This plate is the base of a small two-wheeled classroom car; 1,000 are needed a year. Positions are in mm from its centre, x across and y rearward. Wheels 65 in diameter and 25 wide stand at x ±59.5, y 0, their axle 11.25 below the plate. Motor brackets of 11 x 2.5 section hang through it at x ±21.65 and ±42.95, y 20.5; inboard of each inner one an M3 nut, centred 2.5 below the plate, needs a spanner from above. M3 screws hold pillars at (±33.4, ±40.5), castors on 29.6 x 24 patterns centred at y -40.3 and 47, a cell holder at (10, 9) and (-10, -9), and sensor arms at (±42.8, -49.6). An upright board, 1.6 thick, has 6 mm feet at (±26, 33.3). Motor leads come up near the rear. In a square bump each arm pushes back with 18 N and twists its joint by 257 N mm. Overall width must stay under 150.

The plate needs many holes and no height, so it is laser-cut from 2.5 mm acrylic. All holes are cut in the same pass, since drilling cracks acrylic.

A 138 mm circle holds every fixing. It is cut in to 89 mm across at the wheels, which leaves 2.5 mm beside each tyre. The waist corners are rounded 1 mm and the horns 2.5 mm.

Bracket slots have 0.3 mm of play. A closed slot for the outer bracket would leave 0.15 mm of plastic at the waist, so it is an open notch. A 7 x 14 mm window beside each inner slot lets the spanner in. M3 holes are 3.3 mm.

The arm holes lie close to the rim, with 1.8 mm outside them. The bump pushes inward, but this is the plate's weak spot. A 16 mm hole, two cross-shaped openings for encoder discs and rows of spare holes leave room for additions.

The part in CadQuery (millimetres):

```python
"""Lower deck."""

import cadquery as cq

SIDES = {"left": 1, "right": -1}
PITCH = 2.54  # default spacing of row(); every row here gives its own
M3_HOLE = 3.3
BOX_T = 18.8
BOLT_X = 20.5
BOX_X = 32.3
DECK_R, DECK_T = 69, 2.5
PILLAR_X = 33.4
PILLAR_Y = 40.5
WAIST_X, WAIST_Y, HORN_Y, HORN_R = 44.5, 37.5, 39, 2.5  # wheel cut-outs, and the horns beside them
TAB_W = 11
TAB_PLAY = 0.3
TAB_X = (BOX_X - (BOX_T + DECK_T) / 2, BOX_X + (BOX_T + DECK_T) / 2)  # inner, outer
SPANNER_WINDOW = (7, 14)  # beside each inner tab: the upper nut stands in it, and a spanner holds it from above
CROSS_X, CROSS_LONG, CROSS_SHORT = 18.5, (7, 20), (14, 8)  # room for encoder discs
CABLE_HOLE_Y, CABLE_HOLE_D = -18, 16
SHORT_SLOT_X, SHORT_SLOT_L = 6.6, 4.6
WIRE_HOLES = [(33.3, 55.7), (22.3, 52.3)]
SPARE_HOLES = [(42.8, 49.6), (23.2, 59.5), (8.2, 52), (33.3, -55.7), (23.2, -60.4), (19.2, -55.7), (14.8, -41), (0, -55.7), (0, -65.3),
               (14.4, -64.5)]
CASTOR_Y = {"front": -40.3, "rear": 47}
CASTOR_HOLES = (29.6, 24)
ARM_ROOT = (42.8, -49.6)
PCB_T = 1.6
HOLDER = (61, 77, 20)
HOLDER_Y = -8.5
HOLDER_SCREW_Y = 9
CELL_PITCH = 20
POWER_Y = HOLDER_Y + HOLDER[1] / 2 + 2.5
FEET_X = (-26, 26)
TONGUE = (6, 2.3)


def mirrored(points):
    return sorted({(s * x, y) for x, y in points for s in (1, -1)})


def row(count, pitch=PITCH):
    return [(k - (count - 1) / 2) * pitch for k in range(count)]


PILLARS = mirrored([(PILLAR_X, PILLAR_Y), (PILLAR_X, -PILLAR_Y)])
CASTOR_FEET = [(x, y + dy) for y in CASTOR_Y.values() for x in row(2, CASTOR_HOLES[0]) for dy in row(2, CASTOR_HOLES[1])]
HOLDER_SCREWS = [(s * CELL_PITCH / 2, s * HOLDER_SCREW_Y) for s in SIDES.values()]
TONGUE_SLOT, TONGUE_Y = (TONGUE[0] + TAB_PLAY, PCB_T + TAB_PLAY), POWER_Y + PCB_T / 2

deck = cq.Workplane("XY").circle(DECK_R).extrude(DECK_T)
for s in (1, -1):  # wheel cut-outs
    corners = [(s * WAIST_X, -WAIST_Y), (s * (DECK_R - 10), -HORN_Y), (s * 2 * DECK_R, 0), (s * (DECK_R - 10), HORN_Y), (s * WAIST_X, WAIST_Y)]
    deck = deck.cut(cq.Workplane("XY").polyline(corners).close().extrude(DECK_T))
deck = deck.edges("|Z").filter(lambda e: abs(e.Center().x) > WAIST_X + 1).fillet(HORN_R)
deck = deck.edges("|Z").filter(lambda e: abs(abs(e.Center().x) - WAIST_X) < 0.01).fillet(1)

spanner_window = cq.Sketch().rect(*SPANNER_WINDOW).vertices().fillet(1)

result = (
    deck
    # slots for the inner tabs
    .pushPoints(mirrored([(TAB_X[0], BOLT_X), (TAB_X[0], -BOLT_X)][:1]))
    .rect(DECK_T + TAB_PLAY, TAB_W + TAB_PLAY)
    .cutBlind(DECK_T)
    # notches for the outer ones
    .pushPoints(mirrored([(TAB_X[1] + DECK_T / 2, BOLT_X)]))
    .rect(2 * DECK_T + TAB_PLAY, TAB_W + TAB_PLAY)
    .cutBlind(DECK_T)
    .pushPoints(mirrored([(TAB_X[0] - (DECK_T + SPANNER_WINDOW[0]) / 2, BOLT_X)]))
    .placeSketch(spanner_window)
    .cutBlind(DECK_T)
    .pushPoints([(-x, TONGUE_Y) for x in FEET_X])
    .rect(*TONGUE_SLOT)
    .cutBlind(DECK_T)
    .pushPoints(mirrored([(CROSS_X, 0)]))
    .rect(*CROSS_LONG)
    .cutBlind(DECK_T)
    .pushPoints(mirrored([(CROSS_X, 0)]))
    .rect(*CROSS_SHORT)
    .cutBlind(DECK_T)
    .pushPoints(mirrored([(SHORT_SLOT_X, 0)]))
    .slot2D(SHORT_SLOT_L, M3_HOLE)
    .cutBlind(DECK_T)
    .pushPoints([(0, CABLE_HOLE_Y)])
    .circle(CABLE_HOLE_D / 2)
    .cutBlind(DECK_T)
    .pushPoints([*PILLARS, *CASTOR_FEET, *HOLDER_SCREWS, *mirrored([ARM_ROOT, *WIRE_HOLES, *SPARE_HOLES])])
    .circle(M3_HOLE / 2)
    .cutBlind(DECK_T)
)
```
